- Connects the earth way of a motor's power plug to the aluminium bracket.
- Datum: centre of the plug's row of contacts; y along the row, z outward.
- Plug: its fork slides on a blade 0.6 mm wide and 0.4 mm thick at y 5. The live contacts end at z 6.2, and earth must mate before them.
- Bracket: M2 screw at y 11.6, z −4.3, its axis square to the y–z plane. The screw clamps on a toothed washer, 4.5 mm across, in a spot face of 5 mm diameter.
- The washer's top lies 0.2 mm to one side of the blade's middle plane.
- Plastic is moulded round the root, from z 0 to 3.0.
- It must carry a fault current until the drive trips; phase current peaks at 2.9 A rms.
- Needed: 100,000 a year.

Blade and screw seat lie in one plane, so the whole earth path can be a flat strip with no joint and no bend. It is blanked from 0.4 mm brass C260, the thickness the fork needs, and gilt for a lasting contact.

The blade rises to z 7.2, 1 mm above the live ones, so it makes first and breaks last. Its end is pointed to lead into the fork.

A strap 1.6 mm wide runs down at a slant to the screw. Its section is 1.6 × 0.4 = 0.64 mm², against 0.24 mm² in the blade, so the strap is not the weak point in a fault. The slant also anchors the root in the plastic against a pull on the plug.

The eye is 4.6 mm across, which covers the washer and stays within the 5 mm of the spot face. Its hole is 2.4 mm for the M2 screw. A 1 mm radius blends strap and eye.

CAD program (build123d, mm):

```python
"""Earth pin. Blade and screw tag in one piece. It stands higher than the others, and so mates first."""

from math import dist
from build123d import *

M2_CLEAR = 2.4
PIN_PITCH = 2
PIN_POINT = 0.15
BLADE_W = 0.6
BLADE_T = 0.4
EARTH_TOP = 7.2
POWER_Y = 11.8
EARTH_AT = (11.6, 7.5)
EARTH_ROOT = (5.3, 1)
EARTH_EYE_D = 4.6
EARTH_W = 1.6
POWER_PIN_Y = [(2.5 - k) * PIN_PITCH for k in range(6)]  # earth, W, V, U, two spare
EARTH_EYE = (EARTH_AT[0], EARTH_AT[1] - POWER_Y)


def contour(*corners):
    """A face through corners (x, y), or (x, y, radius) where they are rounded."""
    points = [c[:2] for c in corners]
    clockwise = sum(a[0] * b[1] - a[1] * b[0] for a, b in zip(points, points[1:] + points[:1])) < 0
    with BuildSketch() as face:
        Polygon(*(points[::-1] if clockwise else points), align=None)
        for radius in sorted({c[2] for c in corners if c[2:]}):
            places = [c[:2] for c in corners if c[2:] == (radius,)]
            fillet([v for v in face.vertices() if any(dist((v.X, v.Y), p) < 1e-4 for p in places)], radius)
    return face.sketch


def blade_corners(y, foot, top):
    """The pointed end of a contact, on which the plug's fork slides."""
    w, neck = BLADE_W / 2, top - 3 * PIN_POINT
    return [(y - w, foot), (y - w, neck), (y - w + PIN_POINT, top), (y + w - PIN_POINT, top), (y + w, neck), (y + w, foot)]


def earth_pin_outline():
    with BuildSketch() as strip:
        with Locations(EARTH_EYE):
            Circle(EARTH_EYE_D / 2)
        SlotCenterPoint((Vector(EARTH_ROOT) + Vector(EARTH_EYE)) / 2, EARTH_ROOT, EARTH_W)
        fillet([v for v in strip.vertices() if abs(dist((v.X, v.Y), EARTH_EYE) - EARTH_EYE_D / 2) < 1e-4 and v.X < EARTH_EYE[0]], 1)
        add(contour(*blade_corners(POWER_PIN_Y[0], EARTH_ROOT[1], EARTH_TOP)))
        with Locations(EARTH_EYE):
            Circle(M2_CLEAR / 2, mode=Mode.SUBTRACT)
    return strip.sketch


with BuildPart() as contact:
    extrude(Plane.YZ * earth_pin_outline(), BLADE_T / 2, both=True)

result = contact.part
```
